At the end of a foot pump's hose, a chuck grips the tyre valve. This is its shell. Distances are from the lever pin's axis, toward the valve.

- Valve stem: 7.7 mm, entering at the front.
- Rubber bush, 9.3 to 18.3 mm: 10.9 mm across at its back, 10.6 in front. It must be held at the front.
- Plunger, 10.7 mm across: slides up to 1.7 mm forward behind the bush. Its 6.4 mm hose neck leaves sideways, 6 mm from the pin at rest, and moves with it.
- Thumb lever on a 2.5 mm rivet with a 13 mm grip: its 4.4 mm wide cam swings out opposite the hose. Locked, its flat lies at 4.0 mm and needs a stop.
- Bush, plunger and lever go in from the back.
- Load: about 160 N forward on the bush, an estimate.
- It gets dropped and trodden on.
- 200,000 a year.

The shell is small, full of openings and likely to be stepped on. Zinc die casting gives thin, tough walls with every opening cast in.

It is a tube 14 mm outside and 23 mm long. The bore narrows from 11.5 mm at the back to 10.7 at the front, which gives draft and lets the parts slide in. A lip 1.2 mm thick holds the bush and passes the stem through an 8.3 mm opening. Shear where the lip joins the wall is only about 160 / (π x 10.7 x 1.2) = 4 MPa.

Two slots run out to the back edge. The hose neck's slot ends at 11 mm, just beyond the neck's furthest position. The lever's slot is 4.9 mm wide and its floor lies at 4.0 mm, where it stops the locked lever.

Because bore and slots all open backward, one slide forms them. Small flats 13 mm apart seat the rivet.

The part in OpenSCAD (millimetres):

```openscad
// Chuck body. A shell, slotted on one side for the lever and on the other for the plunger's hose neck.

$fn = 96;
eps = 0.01;

BARB_ROOT = 6.4;
STEM_D = 7.7;
CHUCK_D = 14;
CHUCK_BORE = 11;
CHUCK_BACK = -3.5;
CHUCK_MOUTH = 19.5;
CHUCK_LIP = 1.2;
CHUCK_FLATS = 13;
INLET_Y = 6;
CAM_PIN = 2.5;
CAM_HIGH = 4;
CAM_W = 4.4;
SQUEEZE = 1.8;

r = CHUCK_D / 2;
bore = CHUCK_BORE / 2;
lip = CHUCK_MOUTH - CHUCK_LIP;

// revolves an (x, y) profile about the Y axis
module revolve_y() {
    rotate([-90, 0, 0]) rotate_extrude() children();
}

// extrudes a (y, z) profile along +X
module extrude_x(length) {
    rotate([90, 0, 90]) linear_extrude(length) children();
}

module body() {
    back_fillet = 0.4;
    mouth_fillet = 1.5;
    revolve_y() hull() {
        translate([0, CHUCK_BACK])
            square([r - mouth_fillet, CHUCK_MOUTH - CHUCK_BACK]);
        translate([r - back_fillet, CHUCK_BACK + back_fillet])
            circle(back_fillet);
        translate([r - mouth_fillet, CHUCK_MOUTH - mouth_fillet])
            circle(mouth_fillet);
    }
}

module cavity() {
    fillet = 0.4;
    slope = 0.4 / (lip - CHUCK_BACK);
    revolve_y() {
        hull() {
            polygon([
                [0, CHUCK_BACK - eps],
                [bore + 0.25, CHUCK_BACK - eps],
                [bore + 0.25, CHUCK_BACK],
                [0, lip],
            ]);
            // the bore's corner at the lip
            translate([
                bore - 0.15 + fillet * (slope - sqrt(1 + slope * slope)),
                lip - fillet
            ])
                circle(fillet);
        }
        polygon([
            [0, lip - eps],
            [STEM_D / 2 + 0.35, lip - eps],
            [STEM_D / 2 + 0.35, lip],
            [STEM_D / 2 + 0.3, CHUCK_MOUTH],
            [STEM_D / 2 + 0.3, CHUCK_MOUTH + eps],
            [0, CHUCK_MOUTH + eps],
        ]);
    }
}

// the locked lever stops on this slot's floor
module lever_slot() {
    back = CHUCK_BACK - eps;
    floor_w = (CAM_W + 0.5) / 2;
    back_w = floor_w + (CAM_HIGH - back) * tan(2);
    translate([-1.5 * r, 0, 0]) extrude_x(r) polygon([
        [back, -back_w],
        [CAM_HIGH, -floor_w],
        [CAM_HIGH, floor_w],
        [back, back_w],
    ]);
}

neck = BARB_ROOT / 2 + 0.15;
end = INLET_Y + SQUEEZE + BARB_ROOT / 2;

module neck_slot() {
    fillet = neck - 0.2;
    // runs on past the back, so that only the corners at the end are rounded in the body
    back = CHUCK_BACK - r;
    back_w = neck - 0.1 + 0.5 * (end - back) / (end - CHUCK_BACK);
    extrude_x(r + eps) offset(r = fillet) offset(delta = -fillet) polygon([
        [back, -back_w],
        [end, 0.1 - neck],
        [end, neck - 0.1],
        [back, back_w],
    ]);
}

module flats() {
    for (side = [-1, 1])
        translate([0, 0, side * (CHUCK_FLATS / 2 + 1)])
            cylinder(h = 2, r = CAM_PIN, center = true);
}

module pin_hole() {
    cylinder(h = 2 * CHUCK_D, r = CAM_PIN / 2 + 0.05, center = true);
}

difference() {
    body();
    cavity();
    lever_slot();
    neck_slot();
    flats();
    pin_hole();
}
```
